Design the pinion that turns a driverless truck's steered wheel through a slewing ring with 94 external teeth of module 4, 20° pressure angle and 45 mm face width; the two axes are 222 mm apart. It sits on a gearmotor shaft of 25 mm diameter with an 8 × 7 × 36 mm parallel key, between a 35 mm shoulder and an end washer 36 mm across, and must pass the 1,660 Nm that the ring sees at its peak, reversing all day. The yearly need is 150.

The centre distance settles the tooth count: 2 × 222 / 4 − 94 = 17, which is also about the fewest teeth that a 20° hob cuts without real undercut.

At the ring's 188 mm pitch radius, 1,660 Nm is 8.8 kN on a tooth. Over 45 mm of face and module 4, with a form factor of 0.30, that bends the root with about 160 MPa. The key is pressed harder: 300 Nm at 12.5 mm radius is 24 kN on 36 × 3 mm, or 222 MPa. Both call for 42CrMo4, hardened and tempered.

The blank is turned, the keyway broached and the teeth hobbed. The bore is ground after hardening, so that it runs true on the shaft. The teeth are 0.3 mm thin at the pitch circle for backlash. The keyway reaches 15.8 mm from the axis and leaves over 12 mm of steel below the tooth roots at 29 mm. Both end faces are plain, for shoulder and washer.

The part in FreeCAD (millimetres):

```python
"""Steering pinion."""

import math

import FreeCAD as App
import Part
from FreeCAD import Vector


MODULE = 4
PINION_TEETH = 17
GEAR_W = 45
BACKLASH = 0.3
STEER_SHAFT = 25
KEY_W = 8
KEYWAY_TO = STEER_SHAFT / 2 + 3.3


def at(r, a):
    return Vector(r * math.cos(a), r * math.sin(a), 0)


def arc(*points):
    return Part.Arc(*points).toShape()


def teeth(count, thinner):
    """The outline of a 20 degree involute gear, a tooth on +x."""
    pitch_r, angle = MODULE * count / 2, math.radians(20)
    base, root, tip = pitch_r * math.cos(angle), pitch_r - 1.25 * MODULE, pitch_r + MODULE

    def involute(r):
        a = math.acos(base / r)
        return math.tan(a) - a

    def half(r):
        return (math.pi * MODULE / 2 - thinner) / (2 * pitch_r) + involute(pitch_r) - involute(r)

    # the root fillet touches the radial foot of the flank and the root circle
    fillet = MODULE / 2
    foot = math.sqrt((root + fillet) ** 2 - fillet ** 2)
    spread = half(base) + math.asin(fillet / (root + fillet))

    def flank(middle, way):
        """One side of a tooth, from the root circle to the tip."""
        side = middle + way * half(base)
        centre = at(root + fillet, middle + way * spread)
        low, high = at(root, middle + way * spread), at(foot, side)
        inward = (low + high - centre * 2).normalize()
        return [
            arc(low, centre + inward * fillet, high),
            Part.LineSegment(high, at(base, side)).toShape(),
            arc(*(at(r, middle + way * half(r)) for r in (base, (base + tip) / 2, tip))),
        ]

    step, edges = 2 * math.pi / count, []
    for middle in (k * step for k in range(count)):
        edges += flank(middle, -1)
        edges.append(arc(*(at(tip, middle + k * half(tip)) for k in (-1, 0, 1))))
        edges += reversed(flank(middle, 1))
        edges.append(arc(*(at(root, middle + a) for a in (spread, step / 2, step - spread))))
    return Part.Face(Part.Wire(edges))


part = teeth(PINION_TEETH, BACKLASH).extrude(Vector(0, 0, GEAR_W))
part = part.cut(Part.makeCylinder(STEER_SHAFT / 2, GEAR_W))
part = part.cut(Part.makeBox(KEYWAY_TO, KEY_W, GEAR_W, Vector(0, -KEY_W / 2, 0)))

result = part
Part.show(result)
```
